A robot's turret turns slightly more than once round, and this piece must stop it if control fails. It hangs from a 40 mm pin, in a 26 mm gap, and must fall back by its own weight. A fixed lug 36 mm wide pushes its flank 174 mm along from the point nearest the pin's axis, until the other flank rests on one of two cheeks. The cheeks' faces pass 40 mm from the pin's axis, 18.4° to either side of the hanging line, and support the flank only as far as 70 mm out. A crash brings 4.8 kJ, and the force at the lug must stay below 150 kN to spare the castings. The floor under it lies 231 mm from the pin's axis. It may be scrapped after a crash; 500 a year are needed, plus spares.

Since it may be scrapped, this piece can absorb the crash by bending. That calls for a ductile steel and a cheap shape: S355 plate, laser-cut, tumbled and zinc-plated.

The plate is 25 mm thick, which leaves 0.5 mm on each side in the gap, and its hole is 40.5 mm, so it swings freely. The usual rolling tolerance lets such plate be over 1 mm thicker, and it would then jam, so only plate that measures 25.5 mm or less may be cut. The flanks touch an 80 mm circle round the pin and taper by 6° each. It therefore lies flat on a cheek after swinging 24.4°.

At the cheek's end it is 65 mm wide. S355 of this thickness yields at 345 MPa or more, so the plate bends fully there at no less than 25 × 65² / 4 × 345 MPa / 104 mm = 88 kN. But it hardens as it bends, and the grade allows a tensile strength of up to 630 MPa, which gives 160 kN. Plate of that strength would thus pass the castings' limit by 10 kN. A narrower plate could slip off the lug, so the plate's strength must be limited instead: only plate whose certificate shows a tensile strength of 550 MPa or less may be cut. Even at 25.5 mm thick, that gives no more than 25.5 × 65² / 4 × 550 MPa / 104 mm = 142 kN, which spares the castings. The taper, down to 43 mm at the lug, spreads the bend. The softest plate hardens from 345 to 470 MPa, so it resists with about 25 × 65² / 4 × 410 MPa = 10.8 kN m, and 4.8 kJ bends it by 0.44 rad, or 25°. As the flank leans away from the lug, that takes about 72 mm of movement there. The tip reaches 224 mm from the pin, so about 44 mm of flank remain beyond the contact before it can slip off. The contact slides along 36 mm of them during the bend, which leaves 8 mm.

The part in CadQuery (millimetres):

```python
"""Stop dog."""

import math
import cadquery as cq

DOG_LENGTH = 224
DOG_HUB = 40
DOG_TAPER = 6
DOG_THICK = 25          # S355 plate that measures 25.5 or less, with a certified tensile strength of 550 MPa or less
DOG_PIN = 40


def stop_dog():
    """Bends in a crash, after which it is replaced; its taper spreads the bend."""
    taper, r = math.radians(DOG_TAPER), 3
    half = (DOG_HUB - DOG_LENGTH * math.sin(taper)) / math.cos(taper)
    x, y = DOG_HUB * math.sin(taper), DOG_HUB * math.cos(taper)
    return (
        cq.Workplane("XY")
        .moveTo(x, -y)
        .lineTo(DOG_LENGTH, -half)
        .lineTo(DOG_LENGTH, half)
        .lineTo(x, y)
        .threePointArc((-DOG_HUB, 0), (x, -y))
        .close()
        .extrude(DOG_THICK)
        .edges("|Z and >X")
        .fillet(r)
        .faces(">Z")
        .workplane(origin=(0, 0, 0))
        .hole(DOG_PIN + 0.5)
    )


result = stop_dog()
```
